In the robot's knee, a 14.98 mm steel pin passes through the two cheeks of the shin's aluminium clevis. The cheeks' inner faces are 10.00 mm apart. An M6 screw in the pin's end clamps the whole stack with about 8 kN and would pull the cheeks together. I need something round the pin that keeps them apart.

It is put in from behind, between the finished cheeks, before the pin goes through, and must go in by hand every time. It turns with the shin, so nothing rubs on it. When the knee is fully folded, a drive link passes in the same gap with its edge 12 mm from the pin's axis.

80 a year. Dry indoor use.

A plain tube does this, and its length is the only size that needs care. At exactly 10 mm it would sometimes jam between the cheeks. I make it 9.88, so it always slides in, and the screw then draws each cheek inward by 0.06 mm until it bears.

The bore is 15.1, an easy fit on the pin. With 19 mm outside, the edge of the passing link stays 2.5 mm away. The ring that is left has an area of 104 mm², so even if it took the whole 8 kN it would see 77 MPa, which 303 stainless carries without yielding.

303 also turns cleanly and needs no coating that would change the length. The tube is drilled, bored and parted off in one chucking, then tumbled.

CAD program (CadQuery, mm):

```python
"""Knee sleeve. Keeps the clevis open under the pin's screw."""

import cadquery as cq

SLEEVE_PLAY = 0.06  # at each end of the knee's sleeve
CLEVIS_IN = 5
KNEE_BEARING = (15, 26, 12)
KNEE_SPACER_D = 20

inside = KNEE_BEARING[0] + 0.1
outside = KNEE_SPACER_D - 1
start = SLEEVE_PLAY - CLEVIS_IN
end = CLEVIS_IN - SLEEVE_PLAY

result = (
    cq.Workplane("XY")
    .workplane(offset=start)
    .circle(outside / 2)
    .circle(inside / 2)
    .extrude(end - start)
)
```
